- Turns a crank's rotation into a 25 mm up-and-down stroke for a cold head's displacers, at 72 rpm.
- Datum: the crank's axis where it crosses the vertical rod axis; yoke at mid-stroke.
- Roller: 19 mm across, 6 mm wide, circling at 12.5 mm radius.
- Bushes of 10.0 mm bore guide it from 32.5 to 52.5 mm above and from 34 to 54 mm below. A rod seal follows below.
- Room: a well 60 × 18 mm, from 30 mm below to 30 mm above. Along the crank's axis, 7.5 mm is free on one side; on the other, 6.3 mm away, a 44 mm disc keeps the yoke from twisting. The upper rod's pocket ends 76 mm above.
- The displacer hangs on a 5 mm cross pin 81 mm below, in a cap of 10.3 mm bore. The rod may reach 87 mm below. The displacer must be able to centre itself.
- Load: 180 N. Dry helium, no oil, 10,000 hours.
- 400 a year.

Dry running at a roller and in a seal calls for a hard, smooth surface, so the yoke is hardened 440C. It is one piece, cut from plate with its rods turned. After hardening the rods are ground and the slot is wire-cut.

- **Slot 45 × 19.06 mm:** the roller sweeps 2 × (12.5 + 9.5) = 44 mm. The 0.06 mm of play lets it roll on one side at a time.
- **Body 52 × 31 × 12 mm:** at each end of the stroke 2 mm is left in the well. The thickness leaves 0.3 mm to the disc that stops twisting. The bars above and below the slot are 6 mm thick. Even without help from the frame, 180 N × 12.5 mm / 72 mm³ is 31 MPa.
- **Rods 9.94 mm:** they run with 0.06 mm of play. The upper one ends 62.5 mm from the centre and stops 1 mm short of its pocket's end. The lower one ends 86.5 mm from the centre. Their roots are rounded to 0.8 mm, because hard steel cracks from sharp corners.
- **Pin hole 5.1 mm:** loose on the 5 mm pin, so the displacer finds its own centre.

The part in build123d (millimetres):

```python
"""Yoke."""

from build123d import *

YOKE_T, YOKE_W, YOKE_H, SLOT_L, SLOT_H = 12, 52, 31, 45, 19.06
ROD_D = 9.94
ROD_ROOT = 0.8
ROD_UP = 62.5
ROD_DOWN = 86.5
CROSS_PIN = 5
ROD_EYE_Z = 5.5 - ROD_DOWN  # the rod's end stays clear of the displacer


def back(y, x=0, z=0):
    return Location((x, y, z), (-90, 0, 0))


def disc(d, z0, z1, mode=Mode.ADD):
    with Locations((0, 0, (z0 + z1) / 2)):
        Cylinder(d / 2, abs(z1 - z0), mode=mode)


def rims(builder, d, *heights):
    return [e for e in builder.edges().filter_by(GeomType.CIRCLE)
            if abs(e.radius - d / 2) < 1e-4 and any((e.arc_center - Vector(0, 0, z)).length < 1e-4 for z in heights)]


def make_rods(d, middle):
    with BuildPart() as rods:
        disc(d, -ROD_DOWN, ROD_UP)
        disc(middle, -YOKE_H / 2, YOKE_H / 2)
        fillet(rims(rods, d, -YOKE_H / 2, YOKE_H / 2), ROD_ROOT)
        chamfer(rims(rods, d, -ROD_DOWN, ROD_UP), 1)
    return rods.part


with BuildPart() as yoke:
    add(make_rods(ROD_D, YOKE_T - 0.2))
    with BuildSketch(Plane.YZ):
        SlotOverall(YOKE_W, YOKE_H)
    extrude(amount=YOKE_T / 2, both=True)
    with BuildSketch(Plane.YZ):
        SlotOverall(SLOT_L, SLOT_H)
    extrude(amount=YOKE_T / 2, both=True, mode=Mode.SUBTRACT)
    with Locations(back(0, 0, ROD_EYE_Z)):
        Hole((CROSS_PIN + 0.1) / 2)  # the displacer centres itself on its pin

result = yoke.part
```
